This part ties two guide bars together at the rear of a racking frame, carries the racking screw's tail and stops the truck's nut at the end of travel. 500 a year.

From the screw's axis: the bars' inner faces are at 57 mm left and right, and the bars reach from 17 below to 13 above. The screw's 16 mm tail turns in a bought bush, 18 mm outside and 15 long. The nut is 40 mm across and arrives with 1 kN.

At the moment the nut stops, a switch on the truck must be pressed. Its 3 mm plunger, 98 mm to the right and 17 above, must meet the same plane as the nut. Above the right bar, an 8 mm locking pawl pushes on the rear with 1 kN. The truck's underside is 26 above the axis, and 22 above near the switch. Indoor, greased.

One flat piece can do all this, because nut and switch meet the same plane. I cut it from 16 mm S235 plate and zinc-plate it. That thickness lets the 15 mm bush sit wholly inside. It also leaves 5 mm of metal on either side of M6 threads in the end faces.

The body is 114 mm wide, to fit between the bars, and 40 mm high. The bush is pressed into a reamed 18 mm bore. Each bar is held by two M6 screws, 14 mm apart, so it cannot pivot. In shear the four screws share the nut's 1 kN at some 250 N each. The pawl's 1 kN is harder on them. It falls on the right bar's two screws, 500 N each, and acts up to 25 mm above their middle, where the pawl's edge overlaps the top of the body by 1 mm. If the left bar takes none of that moment, it adds 1000 x 25 / 14 = 1790 N, so the upper screw carries up to 2.3 kN. An M6 of class 8.8 shears at about 9.6 kN, so it holds.

For the switch, an ear 7 mm high reaches out to 104 mm. It passes 1 mm above the right bar and ends 1 mm below the switch's seat, which still covers the plunger. The pawl's middle meets it 3 mm outside the body, where 1 kN barely bends it.

The part in build123d (millimetres):

```python
"""Yoke. Its ear reaches over the right guide bar and presses the truck's switch.

The racking screw's axis runs along y at x = 0, z = 117. Right is +x and up is +z; nut and switch meet the face y = -108.
"""

import math
from build123d import *

SIDES = (-1, 1)
O = (0, 0)
PAN_Z = 146
PAN_T = 3
SCREW_Z = 117
JOURNAL_D = 16
YOKE_Y, YOKE_T = -108, 16
BOSS_BORE = JOURNAL_D + 2
GUIDE_BAR_X = 60
GUIDE_BAR_T = 6
GUIDE_BAR_H = 30
GUIDE_BAR_Z = 115
YOKE_SCREW = 7
YOKE_H = 40
BAR_TOP, YOKE_EAR_X = GUIDE_BAR_Z + GUIDE_BAR_H / 2, 104
YOKE_SCREWS_AT = [(YOKE_Y - YOKE_T / 2, GUIDE_BAR_Z + s * YOKE_SCREW) for s in SIDES]
SWITCH_PAD_T = 4
SWITCH_SEAT_Z = PAN_Z - PAN_T - SWITCH_PAD_T
X = Vector(1, 0, 0)
Y = Vector(0, 1, 0)
CUT = Mode.SUBTRACT


def outline(*corners):
    """A face in the XY plane through corners (u, v) or (u, v, radius)."""
    if sum(a[0] * b[1] - a[1] * b[0] for a, b in zip(corners, corners[1:] + corners[:1])) < 0:
        corners = corners[::-1]
    points, runs = [Vector(c[0], c[1]) for c in corners], []
    for k, (corner, p) in enumerate(zip(corners, points)):
        if len(corner) == 2:
            runs.append([p])
            continue
        a, b = (points[k - 1] - p).normalized(), (points[(k + 1) % len(points)] - p).normalized()
        half = math.acos(a.dot(b)) / 2
        leg, sag = corner[2] / math.tan(half), corner[2] / math.sin(half) - corner[2]
        runs.append([p + a * leg, p + (a + b).normalized() * sag, p + b * leg])
    edges = []
    for run, following in zip(runs, runs[1:] + runs[:1]):
        if len(run) == 3:
            edges.append(Edge.make_three_point_arc(*run))
        if (following[0] - run[-1]).length > 1e-6:
            edges.append(Edge.make_line(run[-1], following[0]))
    return Face(Wire(edges))


def slab(xs, ys, zs, mode=Mode.ADD):
    with Locations((sum(xs) / 2, sum(ys) / 2, sum(zs) / 2)):
        Box(abs(xs[1] - xs[0]), abs(ys[1] - ys[0]), abs(zs[1] - zs[0]), mode=mode)


def rounds(d, axis, start, end, *places, mode=Mode.ADD):
    """Cylinders along an axis, at places given by the other two coordinates."""
    k, turn = {"x": (0, (0, 90, 0)), "y": (1, (90, 0, 0)), "z": (2, (0, 0, 0))}[axis]
    with Locations(*[(*p[:k], (start + end) / 2, *p[k:]) for p in places or [O]]):
        Cylinder(d / 2, abs(end - start), rotation=turn, mode=mode)


def holes(d, axis, start, end, *places):
    rounds(d, axis, start, end, *places, mode=CUT)


def facing(point, way):
    """Places a piece with its z axis along way."""
    return Plane(point, x_dir=Y if abs(way.X) > 0.5 else X, z_dir=way).location


PITCH = {3: 0.5, 4: 0.7, 5: 0.8, 6: 1, 8: 1.25, 10: 1.5, 12: 1.75, 16: 2}


def drill_point(d):
    return d / 2 / math.tan(math.radians(70))


def core_depth(d, depth):
    return depth + 1.6 * PITCH[d]


def blind_thread(d, depth, way, *mouths):
    """The core hole runs on for the tap's lead, and ends in the drill's point."""
    core, floor = (d - PITCH[d]) / 2, core_depth(d, depth)
    section = Plane.XZ * outline(O, (d / 2, 0), (d / 2, depth), (core, depth), (core, floor), (0, floor + drill_point(2 * core)))
    for mouth in mouths:
        revolve(facing(mouth, way) * section, Axis(mouth, way), mode=CUT)


half, foot = GUIDE_BAR_X - GUIDE_BAR_T / 2, GUIDE_BAR_Z - GUIDE_BAR_H / 2
with BuildPart() as yoke:
    slab((-half, half), (YOKE_Y - YOKE_T, YOKE_Y), (foot, foot + YOKE_H))
    slab((0, YOKE_EAR_X), (YOKE_Y - YOKE_T, YOKE_Y), (BAR_TOP + 1, SWITCH_SEAT_Z - 1))
    holes(BOSS_BORE, "y", YOKE_Y - YOKE_T, YOKE_Y, (0, SCREW_Z))
    for s in SIDES:
        blind_thread(6, 12, -s * X, *[(s * half, *at) for at in YOKE_SCREWS_AT])

result = yoke.part
```
